- Window of a steel service door on a coffee kiosk, fitted from inside.
- Opening in the door: 550 × 865 mm, corners rounded 20 mm. Take its centre as the datum.
- Ten M5 studs stand inward round the opening: at x = ±287 mm, with z = ±148 and ±444.5 mm; and at x = 0, with z = ±444.5 mm. They stand 13.5 mm out of the door's inner face and also take a nylon washer, 15 mm across and 1 mm thick, and a 4.7 mm nut.
- A lock nut 31 mm across its corners sits at x = −320 mm, half way up.
- The door is slammed, wiped daily and warmed by the machines: allow 30 K either side of the fitting temperature.
- Staff and customers look through it. It keeps hands out while the robot runs.
- Two per kiosk, so 200 a year.

Clear acrylic, 4 mm thick, is light on a door and leaves the laser with a polished edge. Its weakness is growth: over the 529 mm from centre to corner stud, 30 K moves it 1.1 mm. Tight holes would crack, so I cut them 8 mm for the 5 mm studs. That gives 1.5 mm every way, and the pane floats under wide washers. The laser also leaves stress in the edges, and alcohol or glass cleaner would craze them: the daily wipe must be with soapy water.

The pane is 602 × 917 mm and laps the opening by 26 mm all round. The lock limits the width: its nut reaches to 304 mm from the centre, and the pane ends at 301 mm. With the studs 12 mm outside the opening, each hole still has 10 mm of acrylic to the edge.

The studs' 4.7 mm nut is a plain one: tight, it clamps the pane, and slack, it shakes off a slammed door. So I fit the pane with ten M5 lock nuts instead, with a nylon insert, 5 mm high, turned only until the washer touches. Pane, washer and lock nut take 10 mm of the studs' 13.5 mm, so the insert grips full thread. The model below holds only the pane. The corners are rounded 10 mm, so that they don't chip in handling.

The part in CadQuery (millimetres):

```python
"""Door pane. The centre of the door's opening is at x = 385, z = 0; the pane lies against the door's inner face at y = 698.5, and the kiosk's inside is toward -y."""

import cadquery as cq

REAR_Y = 700
TUBE = 40
WAIST_Z = 978
ROOF_Z = 2023
SHEET = 2
SKIN = 1.5
PANE = 4
ARM_PLATE_Z = WAIST_Z + TUBE
WORKTOP_Z = ARM_PLATE_Z + SHEET
CEILING_Z = ROOF_Z - SHEET
PANE_LAP = 26
PANE_STUD = 12
PANE_HOLE = 8  # the pane floats on M5 studs, under lock nuts turned only until the washer touches
DOOR_GAP = 3
UPPER_DOOR = (WORKTOP_Z + DOOR_GAP, CEILING_Z - DOOR_GAP)
DOOR_WINDOW_X = (110, 660)


def grid(us, vs):
    return [(u, v) for u in us for v in vs]


def both(size, about=0):
    return about - size / 2, about + size / 2


def lapped(span, lap):
    return span[0] - lap, span[1] + lap


def door_window(wider, lap=0):
    return lapped((DOOR_WINDOW_X[0] - wider, DOOR_WINDOW_X[1]), lap), lapped(both(UPPER_DOOR[1] - UPPER_DOOR[0] - 130), lap)


def pane_studs(wider):
    """Evenly round a door's window."""
    xs, zs = ([a + k * (b - a) / gaps for k in range(gaps + 1)] for (a, b), gaps in zip(door_window(wider, PANE_STUD), (3 if wider else 2, 3)))
    return grid((xs[0], xs[-1]), zs) + grid(xs[1:-1], (zs[0], zs[-1]))


wider = 0
(x0, x1), (z0, z1) = door_window(wider, PANE_LAP)

result = (
    cq.Workplane("XZ", origin=(0, REAR_Y - SKIN, 0))
    .center((x0 + x1) / 2, (z0 + z1) / 2)
    .rect(x1 - x0, z1 - z0)
    .extrude(PANE)
    .edges("|Y")
    .fillet(10)
    .faces("<Y")
    .workplane(origin=(0, 0, 0))
    .pushPoints(pane_studs(wider))
    .hole(PANE_HOLE)
)
```
